This part joins a welding torch to a robot's tool flange and keeps the two electrically apart. Angles are seen from the torch, and heights count from the flange face.

- Flange: 70 mm across, with a 34 mm recess 5.5 deep. It has six M4 threads on a 60 circle from 30 degrees, and a 4 mm dowel on that circle at 0 degrees, 6 mm proud.
- Torch body: its face lies at 12 mm, with a 74 mm recess 3.5 deep. Five M4 screws on an 88 circle, at 15, 75, 135, 255 and 315 degrees, reach 8 mm in. A 4 mm dowel at 45 degrees reaches 6 mm in.
- A 4 mm gauge pin passes at radius 45, 105 degrees, into the wrist's gear cover. The cover doesn't turn with the flange. It surrounds it out to radius 60, and lies 1.65 mm behind the flange face.
- The torch cable's nut, 25.4 mm over its corners, passes through the middle.

The torch weighs up to 4 kg, and a crash loads the joint with 10 N m. We make 150 a year.

Insulation and a true seat are both needed, so the mount is turned from phenolic laminate. A 33.96 mm spigot centres it in the flange, and a 73.94 mm boss centres the torch body.

The two sets of screws never meet. The flange screws sit in counterbores, with their heads 5.5 mm below the floor of the body's recess. The body screws thread into the mount on the 88 circle, outside the 70 mm flange, with 5 mm between screw and rim. That circle makes the mount 102 mm across.

The crash load isn't critical: 10 N m puts about 4 × 10 / (6 × 0.06) = 110 N on a flange screw. Tightening is: the 5 N m that is usual for a class 12.9 M4 pulls about 5 / (0.2 × 0.004) = 6,250 N. That is 280 MPa on the 22.6 mm² under a flange screw's head, about where the laminate crushes. Both sets of screws are therefore tightened with only 1 N m, which gives 1,250 N and 55 MPa, still eleven times the crash load. The 12 mm flange leaves thread beyond the 8 mm that the body screws use.

The 30 mm bore lets the cable nut through and flares to 38 mm toward the torch.

The part in build123d (millimetres):

```python
"""Torch mount.

z = 0 is the flange face and z points into the robot, so the brief's heights toward the torch are negative here.
The brief's angles run from x toward -y; the planes of under() count them that way.
"""

import math
from collections import namedtuple
from build123d import *

STOCK = 3  # machining allowance on castings
LEAD_IN = 0.6
PLAY = 0.04  # a pilot is this much under its H7 seat
PITCH = {3: 0.5, 4: 0.7, 5: 0.8, 6: 1, 8: 1.25, 10: 1.5, 12: 1.75, 16: 2}
CLEARANCE = {3: 3.4, 4: 4.5, 5: 5.5, 6: 6.6, 8: 9, 10: 11, 12: 13.5, 16: 18}
HEAD = {3: 5.5, 4: 7, 5: 8.5, 6: 10, 8: 13, 10: 16, 12: 18, 16: 24}  # ISO 4762
KEY = {8: (3, 1.4), 10: (3, 1.4), 14: (5, 2.3), 22: (6, 2.8)}  # DIN 6885: shaft, then key width and depth in the hub
DRILL_POINT = 140


def tip(gear):
    return gear.module * (gear.teeth + 2) / 2


def top(x=0, y=0, z=0):
    return Plane((x, y, z), (1, 0, 0), (0, 0, 1))


def under(x=0, y=0, z=0):
    return Plane((x, y, z), (1, 0, 0), (0, 0, -1))


def right(x=0, y=0, z=0):
    return Plane((x, y, z), (1, 0, 0), (0, -1, 0))


def front(x=0, y=0, z=0):
    return Plane((x, y, z), (0, 1, 0), (1, 0, 0))


def polar(radius, angle):
    return radius * math.cos(math.radians(angle)), radius * math.sin(math.radians(angle))


def ring(pcd, count, start=0):
    return [polar(pcd / 2, start + 360 * k / count) for k in range(count)]


def rect(u0, u1, v0, v1, radius=0):
    return [(u0, v0, radius), (u1, v0, radius), (u1, v1, radius), (u0, v1, radius)]


MIDDLE = [(0, 0)]
ADD, CUT = Mode.ADD, Mode.SUBTRACT
ALONG = {"x": (1, 0, 0), "y": (0, 1, 0), "z": (0, 0, 1)}


def across(axis, at):
    return {"x": front(x=at), "y": right(y=at), "z": top(z=at)}[axis]


def outline(corners, plane=Plane.XY):
    with BuildSketch(plane, mode=Mode.PRIVATE) as sketch:
        with BuildLine():
            Polyline(*[corner[:2] for corner in corners], close=True)
        make_face()
        for u, v, *radius in corners:
            if any(radius):
                fillet(sketch.vertices().sort_by_distance((u, v, 0))[0], radius[0])
    return sketch.sketch


def broken(solid, axis, edge):
    """Rounds the rims of an extrusion: one radius for both ends, or (low end, high end)."""
    for end, radius in zip((0, -1), edge if isinstance(edge, tuple) else (edge, edge)):
        if radius:
            solid = solid.fillet(radius, solid.faces().sort_by(Axis((0, 0, 0), ALONG[axis]))[end].edges())
    return solid


def slab(axis, corners, start, end, edge=0, mode=ADD):
    solid = extrude(outline(corners, across(axis, start)), amount=end - start, dir=ALONG[axis], mode=Mode.PRIVATE).solid()
    add(broken(solid, axis, edge), mode=mode)


def turned(profile, plane=Plane.XY, mode=ADD):
    """A revolve of (radius, height) corners about the normal of the plane."""
    section = outline(profile, Plane(plane.origin, plane.x_dir, -plane.y_dir))
    revolve(section, axis=Axis(plane.origin, plane.z_dir), mode=mode)


def teeth(gear, start):
    """Cuts involute teeth, 20 degrees, into a blank that is turned to the tip circle."""
    pitch_r = gear.module * gear.teeth / 2
    base_r, root_r, out_r = pitch_r * math.cos(math.radians(20)), pitch_r - 1.25 * gear.module, tip(gear) + 0.25

    def half_gap(r):
        pressure = math.acos(min(base_r / r, 1))
        involute = math.tan(pressure) - pressure - (math.tan(math.radians(20)) - math.radians(20))
        return 90 / gear.teeth + math.degrees(involute + gear.backlash / (2 * pitch_r))

    low_r = max(base_r, root_r)
    with BuildSketch(mode=Mode.PRIVATE) as gap:
        with BuildLine():
            for side in (1, -1):
                ThreePointArc(*[polar(r, side * half_gap(r)) for r in (low_r, pitch_r, out_r)])
                if low_r > root_r:
                    Line(polar(root_r, side * half_gap(low_r)), polar(low_r, side * half_gap(low_r)))
            for r in (root_r, out_r):
                Line(polar(r, half_gap(r)), polar(r, -half_gap(r)))
        make_face()
    cutter = extrude(gap.sketch, amount=gear.width, dir=(0, 0, 1), mode=Mode.PRIVATE)
    with Locations((0, 0, start)):
        with PolarLocations(0, gear.teeth, start_angle=180 / gear.teeth):
            add(cutter, mode=CUT)


Cut = namedtuple("Cut", "kind note at points d depth cored through pitch", defaults=(0, False, 0))


def sunk(note, at, points, d, height=STOCK):
    """Spot faces or counterbores, from this height down to the face."""
    return Cut("sink", note, at, points, d, height)


def drilled(note, at, points, d, depth):
    return Cut("drill", note, at, points, d, depth, through=True)


def reamed(note, at, points, d, depth, through=False):
    return Cut("ream", note, at, points, d, depth, through=through)


def zero_hole(at, depth, d=6, through=False):
    """One of the two holes that line up across a joint at its zero, where a gauge pin masters the axis"""
    return reamed("zero pin", at, MIDDLE, d, depth, through)


def tapped(note, at, points, d, depth, through=False, pitch=None):
    return Cut("tap", note, at, points, d, depth, through=through, pitch=pitch or PITCH[d])


def pilot_hole(cut):
    """Diameter and full depth of the drill that goes before a tap or reamer."""
    if cut.kind == "ream":
        return cut.d - 0.1, cut.depth + 0.6
    return round(cut.d - cut.pitch + 0.01, 1), cut.depth + (0 if cut.through else 3 * cut.pitch)


def cut_profile(cut):
    r = cut.d / 2
    if cut.kind in ("face", "sink"):
        return [(0, 0), (r, 0), (r, cut.depth + 0.5), (0, cut.depth + 0.5)]
    if cut.kind == "step":
        return rect(cut.cored / 2, r, 0, cut.depth + 0.5)
    if cut.kind == "bore":
        return [(0, -cut.depth), (r, -cut.depth), (r, -LEAD_IN), (r + LEAD_IN, 0), (0, 0)]
    if cut.kind == "cone":
        return [(0, -cut.depth - 1), (r, -cut.depth - 1), (r, r - CONE_SEAT / 2), (CONE_SEAT / 2, 0), (0, 0)]
    if cut.through:
        return [(0, -cut.depth - 1), (r, -cut.depth - 1), (r, 0), (0, 0)]
    drill, deep = pilot_hole(cut)
    point = drill / 2 / math.tan(math.radians(DRILL_POINT / 2))
    shoulder = [(r, -deep)] if cut.kind == "ream" else [(drill / 2, -deep), (drill / 2, -cut.depth), (r, -cut.depth)]
    return [(0, -deep - point), *shoulder, (r, 0), (0, 0)]


def groove(cut):
    start, way = Vector(cut.points[0]), Vector(cut.points[1]) - Vector(cut.points[0])
    along = cut.at.location * Location(start, math.degrees(math.atan2(way.Y, way.X)))
    if cut.kind == "vee":
        return along * extrude(outline([(0, -cut.depth), (cut.depth, 0), (-cut.depth, 0)], front()), amount=way.length, dir=(1, 0, 0), mode=Mode.PRIVATE).solid()
    with BuildSketch(top(way.length / 2), mode=Mode.PRIVATE) as slot:
        SlotCenterToCenter(way.length, cut.d)
    return along * extrude(slot.sketch, amount=-cut.depth, mode=Mode.PRIVATE).solid()


def machine(cuts):
    """Takes the listed features off the part: faces first, then seats, then holes."""
    for kinds in (("flat", "pocket"), ("face", "step"), ("bore",), ("sink", "slot", "vee"), ("drill", "cone", "ream", "tap")):
        tools = []
        for cut in (c for c in cuts if c.kind in kinds):
            if cut.kind in ("flat", "pocket"):
                tools += extrude(outline(cut.points, cut.at), amount=cut.depth + 0.5, dir=cut.at.z_dir, mode=Mode.PRIVATE).solids()
            elif cut.kind in ("slot", "vee"):
                tools.append(groove(cut))
            else:
                tool = revolve(outline(cut_profile(cut), Plane.XZ), axis=Axis.Z, mode=Mode.PRIVATE).solid()
                tools += [tool.moved(cut.at.location * Pos(*point)) for point in cut.points]
        if tools:
            add(tools, mode=CUT)


class Screws(namedtuple("Screws", "note at points d grip into", defaults=(0,))):
    """A set of cap screws, class 12.9, set with threadlocker.

    "at" is the tapped face; they clamp the thickness "grip" onto it. "into" is the thickness of a plate that they must reach through.
    """

    @property
    def length(self):
        engaged = self.into - 0.5 if self.into else 1.35 * self.d
        return next(n for n in (6, 8, 10, 12, 16, 20, 25, 30, 35, 40, 45, 50, 55, 60, 65, 70, 80) if n >= self.grip + engaged)

    @property
    def thread(self):
        return math.ceil(self.length - self.grip + 1.5 * PITCH[self.d])

    def taps(self, through=0):
        return tapped(self.note, self.at, self.points, self.d, through or self.thread, bool(through))

    def holes(self):
        return drilled(self.note, self.at.offset(self.grip), self.points, CLEARANCE[self.d], self.grip)

    def seats(self, height=STOCK):
        return sunk(self.note, self.at.offset(self.grip), self.points, math.ceil(HEAD[self.d] * 1.12), height)

    def in_cover(self, height=STOCK):
        """Seats and holes in a cover that is drawn on z = 0."""
        own = self._replace(at=top())
        return [own.seats(height), own.holes()]


TOOL_DOWEL_D = 4
TOOL_DOWEL_L = 12
CONE_SEAT = 4.4
J6_ZERO = polar(45, -105)


def chamfered(profile, size=LEAD_IN):
    """Breaks every outside corner of an anticlockwise (radius, height) profile that is square."""
    corners = []
    for before, here, after in zip(profile[-1:] + profile, profile, profile[1:] + profile):
        a, b = (Vector(here) - Vector(before)).normalized(), (Vector(after) - Vector(here)).normalized()
        square = here[0] > 0 and a.cross(b).Z > 0.99
        corners += [tuple(Vector(here) + way * size)[:2] for way in (-a, b)] if square else [here]
    return corners


TOOL_PCD, TOOL_BORE, TOOL_PILOT, TOOL_PILOT_L = 60, 30, 34, 5
TOOL_SCREWS = Screws("tool face", under(), ring(TOOL_PCD, 6, 30), 4, 6)
MOUNT_D = 102
MOUNT_T = 12
MOUNT_BOSS = 74
MOUNT_BOSS_L = 3
BODY_PCD = 88
BODY_SCREWS = Screws("torch body", under(z=-MOUNT_T), [polar(BODY_PCD / 2, angle) for angle in (15, 75, 135, 255, 315)], 4, 8)
BODY_DOWEL = polar(BODY_PCD / 2, -45)
MOUNT_PROFILE = chamfered([
    (TOOL_BORE / 2 + 4, -MOUNT_T - MOUNT_BOSS_L), (MOUNT_BOSS / 2 - 0.03, -MOUNT_T - MOUNT_BOSS_L), (MOUNT_BOSS / 2 - 0.03, -MOUNT_T), (MOUNT_D / 2, -MOUNT_T), (MOUNT_D / 2, 0),
    ((TOOL_PILOT - PLAY) / 2, 0), ((TOOL_PILOT - PLAY) / 2, TOOL_PILOT_L), (TOOL_BORE / 2, TOOL_PILOT_L), (TOOL_BORE / 2, -3)], 0.4)
MOUNT_CUTS = [
    TOOL_SCREWS.seats(MOUNT_T + MOUNT_BOSS_L - TOOL_SCREWS.grip), TOOL_SCREWS.holes(), BODY_SCREWS.taps(through=MOUNT_T),
    reamed("tool dowel", under(TOOL_PCD / 2, 0, -MOUNT_T - MOUNT_BOSS_L), MIDDLE, TOOL_DOWEL_D, MOUNT_T + MOUNT_BOSS_L, through=True),
    reamed("body dowel", under(*BODY_DOWEL, -MOUNT_T), MIDDLE, TOOL_DOWEL_D, TOOL_DOWEL_L / 2), zero_hole(under(*J6_ZERO, -MOUNT_T), MOUNT_T, 4, through=True)]
profile = MOUNT_PROFILE
cuts = MOUNT_CUTS
gear = None
gear_at = 0
keyed = 0
grooves = ()

with BuildPart() as piece:
    turned(profile)
    for recess in grooves:
        turned(rect(*recess), mode=CUT)
    if gear:
        teeth(gear, gear_at)
    if keyed:
        wide, deep = KEY[keyed]
        slab("z", rect(0, keyed / 2 + deep, -wide / 2, wide / 2), -60, 60, mode=CUT)
    machine(cuts)

result = piece.part
```
